Design the gear for the 1 kW motor that tilts a robot's wrist. It drives a wheel on a long tubular shaft, inside a crowded gear case. All distances start at the motor's flange face.

- Shaft 19 mm in diameter, shoulder at 6 mm, end at 35 mm, M8 thread in the end.
- Key 6 mm wide and 22 mm long, round-ended, 2.5 mm proud.
- Wheel: module 1.5, 82 teeth, 20° pressure angle, lying from 33 to 45 mm, centre distance 91.5 mm.
- Another axis's wheel begins at 51 mm and comes within 24 mm of the motor's axis. Nothing may touch it.
- Motor and gear go in together through a 70 mm bore.
- Peak torque 9.5 N m both ways, up to 3,000 rpm, greased.
- The pair needs 0.1 mm of backlash. The wheel's teeth are already cut 0.05 mm thin.
- One for each of 800 robots a year.

The other axis's wheel limits the length. I end the pinion at 46 mm, 1 mm beyond its own wheel, which leaves a gap of 5 mm. The shaft ends further back, so the end washer lies in a 27 mm counterbore, 10 mm deep. The M8 screw's head stands 2 mm proud, within that gap.

Centre distance and wheel give 2 x 91.5 / 1.5 - 82 = 40 teeth. Their tips measure 63 mm, so the pinion passes the 70 mm bore. The face is 14 mm wide for a 12 mm wheel, and the tooth force is only 9.5 / 0.030 = 317 N.

Behind the teeth a 34 mm hub reaches back to the shaft's shoulder, with 4.7 mm of metal over the keyway. The bore is 1 mm longer than the shaft, so the washer grips the pinion.

Tempered 42CrMo4 is hobbed to size with 0.05 mm taken off the teeth, which makes 0.1 mm with the wheel's 0.05, and their skin is induction-hardened. The leading end has a 1 mm chamfer to find the gaps.

The part in build123d (millimetres):

```python
"""Tilt pinion. z counts from the hub's back, which sits on the shaft's shoulder 6 mm from the motor's flange face, and points away from the motor."""

import math
from typing import NamedTuple
from build123d import *

class Motor(NamedTuple):
    """A bought AC servo motor with brake and absolute encoder. Lengths count from its flange face."""
    label: str
    name: str
    flange: tuple       # square, thickness
    pilot: tuple        # diameter, height
    bolts: tuple        # circle, thread, length
    body: tuple         # across flats, end of the stator, end of the brake
    cap: tuple          # diameter, end
    shaft: tuple        # diameter, shoulder, end, end thread
    key: tuple          # width, length
    plug: tuple         # diameter, the way its cable leaves
    grams: tuple        # stator, rotor, brake, encoder


class Gear(NamedTuple):
    module: float
    teeth: int
    width: float
    bore: float
    key: float
    hub: tuple = ()     # a pinion's hub diameter and whole length; a wheel's lightening holes: circle, diameter, count


def polar(radius, angle):
    return radius * math.cos(math.radians(angle)), radius * math.sin(math.radians(angle))


def corners(x, y, about=(0, 0)):
    return [(about[0] + i * x, about[1] + j * y) for i, j in ((1, 1), (-1, 1), (-1, -1), (1, -1))]


LEAD_IN = 0.5
BACKLASH = 0.05
KEY_SEAT = {4: (4, 2.5), 6: (6, 3.5), 10: (8, 5)}                   # DIN 6885: height, depth in the shaft
LARGE_WASHER = {4: (15, 2), 8: (24, 4), 10: (30, 4), 12: (37, 5)}   # shaft end washers: diameter, thickness
WRIST_MOTOR = Motor("Wrist motor", "AC servo motor 200 V 1 kW 4 N m 3000 rpm, IP65, with shaft seal, 6 N m 90 V brake and absolute encoder", (80, 8), (70, 3), (90, 5, 16), (76, 120, 165), (64, 200), (19, 6, 35, 8), (6, 22), (20, 1), (2500, 700, 700, 250))
TILT_PINION = Gear(1.5, 40, 14, 19, 6, (34, 40))


def outline(points, radius=0.0):
    """A polygon with round corners; a third number in a point is that corner's own radius."""
    flat = [tuple(p[:2]) for p in points]
    if sum(a[0] * b[1] - a[1] * b[0] for a, b in zip(flat, flat[1:] + flat[:1])) < 0:
        flat.reverse()
    with BuildSketch() as sketch:
        Polygon(*flat, align=None)
        for p in points:
            if corner := p[2] if len(p) > 2 else radius:
                fillet(sketch.vertices().sort_by_distance((p[0], p[1], 0))[0], corner)
    return sketch.sketch


def plate(width, height, radius=0.0, about=(0, 0)):
    return outline(corners(width / 2, height / 2, about), radius)


def prism(sketch, z0, z1, plane=Plane.XY, mode=Mode.ADD):
    extrude(plane.offset(z0) * sketch, z1 - z0, dir=plane.z_dir, mode=mode)


def turn(profile, plane=Plane.XY, mode=Mode.ADD):
    """Revolves points (radius, height) about the plane's normal."""
    revolve(plane.location * Plane.XZ.location * outline(profile), Axis(plane.origin, plane.z_dir), mode=mode)


def tooth_angle(module, pitch, radius, backlash):
    """Half the angle that a 20 degree involute tooth takes at a radius."""
    def involute(r):
        pressure = math.acos(min(1, pitch * math.cos(math.radians(20)) / r))
        return math.tan(pressure) - pressure
    return math.degrees((math.pi * module / 2 - backlash) / 2 / pitch + involute(pitch) - involute(radius))


def flank(module, pitch, backlash, top=1.0):
    """One side of a tooth that stands on +x: the root's corner, then three points of the involute."""
    def side(rise, outward=0.0):
        radius = pitch + rise * module
        return polar(radius, tooth_angle(module, pitch, radius, backlash) + math.degrees(outward * module / pitch))
    return side(-1.25, 0.15), side(-0.9), side(0), side(top)


def tip_radius(gear):
    return gear.module * (gear.teeth + 2) / 2


def toothed(gear):
    root, *involute = flank(gear.module, gear.module * gear.teeth / 2, BACKLASH)
    step = 360 / gear.teeth
    with BuildLine() as tooth:
        Line(root, involute[0])
        ThreePointArc(*involute)
        mirror(about=Plane.XZ)
        Line(involute[-1], (involute[-1][0], -involute[-1][1]))
        Line(root, Vector(root[0], -root[1]).rotate(Axis.Z, step))
    with BuildSketch() as teeth:
        add(Face(Wire([edge.rotate(Axis.Z, k * step) for k in range(gear.teeth) for edge in tooth.edges()])))
    return teeth.sketch


def keyway_top(bore, key):
    height, depth = KEY_SEAT[key]
    return bore / 2 + height - depth + 0.3


def cut_keyway(bore, key, z0, z1):
    prism(plate(keyway_top(bore, key), key, about=(keyway_top(bore, key) / 2, 0)), z0, z1, mode=Mode.SUBTRACT)


def pinion_seat(motor):
    """The length of a pinion's bore, and the counterbore that takes its washer."""
    _, shoulder, end, thread = motor.shaft
    return end - shoulder + 1, LARGE_WASHER[thread][0] + 3


def pinion_profile(gear, motor):
    """A pinion's outside and inside. The teeth are chamfered at the end that slides into mesh."""
    (hub, length), (seat, well), bore, tip = gear.hub, pinion_seat(motor), gear.bore / 2, tip_radius(gear)
    return ([(hub / 2 - LEAD_IN, 0), (hub / 2, LEAD_IN), (hub / 2, length - gear.width), (tip, length - gear.width), (tip, length - 1), (tip - 1, length)],
            [(well / 2 + LEAD_IN, length), (well / 2, length - LEAD_IN), (well / 2, seat), (bore, seat), (bore, LEAD_IN), (bore + LEAD_IN, 0)])


gear = TILT_PINION
motor = WRIST_MOTOR

(outside, inside), length, tip = pinion_profile(gear, motor), gear.hub[1], tip_radius(gear)
with BuildPart() as part:
    turn([(0, 0), *outside[:3], (0, length - gear.width)])
    prism(toothed(gear), length - gear.width, length)
    turn([(0, length), *inside, (0, 0)], mode=Mode.SUBTRACT)
    cut_keyway(gear.bore, gear.key, 0, pinion_seat(motor)[0])
    turn([(tip + 1, length - 2), (tip + 1, length + 1), (tip - 2, length + 1)], mode=Mode.SUBTRACT)

result = part.part
```
